This is a jet skirt in an oil diffusion pump. It turns rising oil vapour downward and outward, to drive gas toward the outlet.

- Heights are from the flat top of the stage below, on which it rests. That top is a ring from about 101 to 139 mm in diameter.
- The neck below is Ø155, with vapour holes whose upper edges lie 26 mm down. At 49 mm down a shoulder starts, sloping 30° below level out to Ø200, with an outer corner of radius 8.
- An aluminium tube, Ø80, passes through the centre. It is fixed to this part, and no vapour may pass between them.
- The jet should leave at about 30° from the axis, through a ring gap of 3 to 5 mm.
- At least 70 mm must stay free to the pump's 400 mm bore.
- Vapour at 245 °C; 65 N of hold-down.
- It is lifted off for washing, and must find its place again by itself.
- 200 a year.

The shape is an umbrella with a short collar, so it can be spun in one piece from 2 mm sheet. Aluminium 3003 suits spinning, and welds to the aluminium tube. The centre hole is Ø80.3, close enough to weld tight all round.

A flat top rests on the stage below and takes the hold-down force. From it a collar of Ø155.8 runs down 18 mm over the Ø155 neck. The 0.4 mm of play a side centres the jet, yet lets the part come off after weeks of heat. The collar ends 8 mm above the vapour holes.

From there the skirt flares at 30° from the axis and guides the jet. It passes the shoulder's corner with a gap of 4 mm. The lip has an inside radius of 117 mm, which leaves 81 mm for gas on its way down. On assembly the wide skirt leads the part over the neck.

CAD program (CadQuery, mm):

```python
"""Second stage."""

from math import cos, radians, sin, tan
import cadquery as cq

PLAY = 0.3
SPUN, SPUN_R = 2, 6  # wall and corner radius
JET_ANGLE = 30
SPIGOT_H = 18
SPIGOT_GAP = 0.4
SHOULDER_W = 22.5
THIRD_R = 98
SECOND_LIP = 117
TUBE_D = 80


def drop(width, angle=JET_ANGLE):
    """Height of a cone that widens by so much."""
    return width / tan(radians(angle))


bore_r = (TUBE_D + PLAY) / 2
r = THIRD_R - SHOULDER_W + SPUN + SPIGOT_GAP
lip_z = -SPIGOT_H - drop(SECOND_LIP - r)

# the bend from the spigot into the skirt
s, c = sin(radians(JET_ANGLE)), cos(radians(JET_ANGLE))
bend = SPUN_R * tan(radians(JET_ANGLE / 2))
bend_top = -SPIGOT_H + bend
bend_r, bend_z = r + bend * s, -SPIGOT_H - bend * c

result = (
    cq.Workplane("XZ")
    # inner face, from the tube down to the lip
    .moveTo(bore_r, 0)
    .lineTo(r - SPUN_R, 0)
    .tangentArcPoint((r, -SPUN_R), relative=False)
    .lineTo(r, bend_top)
    .tangentArcPoint((bend_r, bend_z), relative=False)
    .lineTo(SECOND_LIP, lip_z)
    # outer face, back up to the tube
    .lineTo(SECOND_LIP + SPUN * c, lip_z + SPUN * s)
    .lineTo(bend_r + SPUN * c, bend_z + SPUN * s)
    .tangentArcPoint((r + SPUN, bend_top), relative=False)
    .lineTo(r + SPUN, -SPUN_R)
    .tangentArcPoint((r - SPUN_R, SPUN), relative=False)
    .lineTo(bore_r, SPUN)
    .close()
    .revolve(360, (0, 0, 0), (0, 1, 0))
)
```
